The dispenser cleans its nozzle by dipping it into a soft boot on top of a suction cup. The lid closes the cup and holds the boot. An operator lifts it off by hand, often in gloves, to change the liner that catches the glue.

Heights are from the cup's rim. The cup is 50 mm outside and 38 mm inside. Its liner is 34 mm wide at the top, which lies at -10. The silicone boot snaps into a 14 mm hole in a wall 2 mm thick, with a 20 mm flange, also 2 mm thick, on top and a 17 mm bead below. The boot's mouth is 4 mm wide. The nozzle is a cone, 2 mm wide at its tip and 1 mm wider for each mm further up. To be cleaned it dips 1 mm into the mouth without touching, so that air is sucked in past it. It can come down to 3. Suction pulls the lid down. Adhesive will get on it and has to come off again. One per machine, 200 a year.

Suction already holds the lid, so it needs no thread or clip. It simply rests on the cup, centred by a 37.6 mm spigot that goes 5 mm deep with 0.2 mm of play all round. A chamfer leads it in. The spigot ends 5 mm above the liner.

The rim is 60 mm wide, because the lid has to lift off in gloves. Flush with the 50 mm cup, an edge only 4 mm high would leave fingers nothing to pull up on. The wider rim gives them 5 mm to get under all round.

Height follows from the nozzle. With a 4 mm rim and the boot's 2 mm flange, the boot's top lies at 6. The nozzle is cleaned with its tip at 5, where the cone is 3 mm wide in the mouth and leaves 0.5 mm all round for the air. It can reach 3, so there is 2 mm in hand, but from 4 down it would close the mouth and stop the air.

The boot wants a 2 mm wall, so a 30 mm recess is bored from below and leaves just that around the 14 mm hole. The recess also gives the boot's bead room to spring open, and drops a clear way down to the liner.

I choose acetal because adhesive peels off it and it machines cleanly. Spigot, recess and hole are all cut from below, so the lid is turned, bored and parted off in one chucking. At 200 a year a mould wouldn't pay.

The part in OpenSCAD (millimetres):

```openscad
// Purge lid. It lifts off by hand, and the vacuum draws it tight.

$fn = 96;

CUP = [50, 52, 6, 12];
LID = [4, 5, 30, 2];  // rim, spigot, recess, top
BOOT = [14, 20, 2, 4];  // neck, flange, its thickness, and the mouth, in which 20 l/min pass the nozzle at 60 m/s

// Revolves the outline [diameter, z], ... about the z axis.
module spun(corners) {
    rotate_extrude()
        polygon([for (c = corners) [c[0] / 2, c[1]]]);
}

LID_SPIGOT = CUP[0] - 2 * CUP[2] - 0.4;
LID_RIM = CUP[0] + 10;  // gloved fingers get 5 under it all round
LID_OUTSIDE = [
    [LID_SPIGOT - 2, -LID[1]],
    [LID_SPIGOT, 1 - LID[1]],
    [LID_SPIGOT, 0],
    [LID_RIM, 0],
    [LID_RIM, LID[0]]
];
LID_NECK = [
    [BOOT[0], LID[0]],
    [BOOT[0], LID[0] - LID[3]]
];
LID_RECESS = [
    [LID[2], LID[0] - LID[3]],
    [LID[2], 0.2 - LID[1]],
    [LID[2] + 0.4, -LID[1]]
];

spun(concat(LID_OUTSIDE, LID_NECK, LID_RECESS));
```
